- Carries a 40 mm servo motor and lets its toothed belt be tensioned. One piece for three belt drives.
- Datum: the motor's axis; x points along the belt.
- Motor: flange 40 square, pilot Ø30 × 2.5, four M4 threads on Ø46 at 45°; up to 0.75 kg.
- Support: two M4 threads at (±30, 0). In one drive the support is a flat bar that lies against the face away from the motor, so nothing may stand out there.
- Tightest pocket: the outline drawn taut round R8 circles at (30, 0), (−29.2, 0) and (±16, ±16).
- Belts come in steps of one 3 mm tooth.
- Load: 79 N peak belt pull, about 160 N on the shaft with pretension.
- 180 a year.

One tooth more or less changes a belt by 3 mm, and so the centre distance by 1.5. The plate should move about that far. Its two slots, 4.5 wide, let it shift 0.75 each way on M4 screws; in the tightest pocket the wall stops it at 0.7 toward −x.

The motor's screws have to be flush, so they are countersunk. An M4 head needs 2.2 mm of depth, and the 2.5 mm pilot has to stay inside the plate as well; 4 mm covers both. I take stainless 304, which keeps firm metal under the sunk heads at this thickness and needs no coating where screws slide.

The outline follows the pocket: six-sided with round corners, 73 long and 46 across. The pilot hole is Ø30.2. All this is flat, so the plate is laser-cut, the four motor holes are drilled and sunk in a jig, and tumbling takes off the edges. Two M4 screws hold 160 N by friction easily.

The model, in FreeCAD:

```python
"""Small motor plate."""

import math
import FreeCAD as App
import Part
from FreeCAD import Vector

CLEARANCE = {2.5: 2.9, 3: 3.4, 4: 4.5, 5: 5.5, 6: 6.6, 8: 9}
SUNK = 2.24  # ISO 10642 head, in diameters
SERVO_100 = {"pilot": 30, "circle": 46, "screw": 4}
MOTOR_PLATE = 4
MOTOR_SLOTS = 30


def polar(radius, degrees):
    return radius * math.cos(math.radians(degrees)), radius * math.sin(math.radians(degrees))


def circle_of(diameter, count):
    """A bolt circle, evenly spaced, half a step off the axis."""
    return [polar(diameter / 2, (k + 0.5) * 360 / count) for k in range(count)]


def outline(circles):
    """The outline drawn taut round circles (u, v, radius), anticlockwise."""
    discs = [(Vector(u, v, 0), r) for u, v, r in circles]
    normals = []
    for (a, p), (b, q) in zip(discs, discs[1:] + discs[:1]):
        along = b - a
        angle = math.atan2(along.y, along.x) - math.acos((p - q) / along.Length)
        normals.append(Vector(math.cos(angle), math.sin(angle), 0))
    edges = []
    for k, (centre, r) in enumerate(discs):
        into, out, (after, after_r) = normals[k - 1], normals[k], discs[(k + 1) % len(discs)]
        middle = (into + out).normalize()
        edges.append(Part.Arc(centre + into * r, centre + middle * r, centre + out * r).toShape())
        edges.append(Part.LineSegment(centre + out * r, after + out * after_r).toShape())
    return Part.Face(Part.Wire(edges))


def slot(start, end, width, thick):
    """A round-ended slot along X, between two centres."""
    r = width / 2
    edges = [
        Part.LineSegment(Vector(start, -r, 0), Vector(end, -r, 0)).toShape(),
        Part.Arc(Vector(end, -r, 0), Vector(end + r, 0, 0), Vector(end, r, 0)).toShape(),
        Part.LineSegment(Vector(end, r, 0), Vector(start, r, 0)).toShape(),
        Part.Arc(Vector(start, r, 0), Vector(start - r, 0, 0), Vector(start, -r, 0)).toShape(),
    ]
    return Part.Face(Part.Wire(edges)).extrude(Vector(0, 0, thick))


def countersunk(place, size, depth):
    """The cutter for a countersunk hole, from its mouth at place down."""
    rim, hole = SUNK * size / 2, CLEARANCE[size] / 2
    corners = [(0, 0), (rim, 0), (hole, hole - rim), (hole, -depth), (0, -depth), (0, 0)]
    profile = Part.Face(Part.makePolygon([place + Vector(r, 0, z) for r, z in corners]))
    return profile.revolve(place, Vector(0, 0, 1), 360)


def motor_seat(servo, thick):
    pilot = Part.makeCylinder((servo["pilot"] + 0.2) / 2, thick)
    return [pilot] + [countersunk(Vector(x, y, thick), servo["screw"], thick) for x, y in circle_of(servo["circle"], 4)]


part = outline([(MOTOR_SLOTS, 0, 6.5), (16, 16, 7), (-16, 16, 7), (-MOTOR_SLOTS, 0, 6.5), (-16, -16, 7), (16, -16, 7)])
part = part.extrude(Vector(0, 0, MOTOR_PLATE))
for tool in motor_seat(SERVO_100, MOTOR_PLATE):
    part = part.cut(tool)
for x in (-MOTOR_SLOTS, MOTOR_SLOTS - 0.5):
    part = part.cut(slot(x - 0.5, x + 1, CLEARANCE[4], MOTOR_PLATE))

result = part
Part.show(result)
```
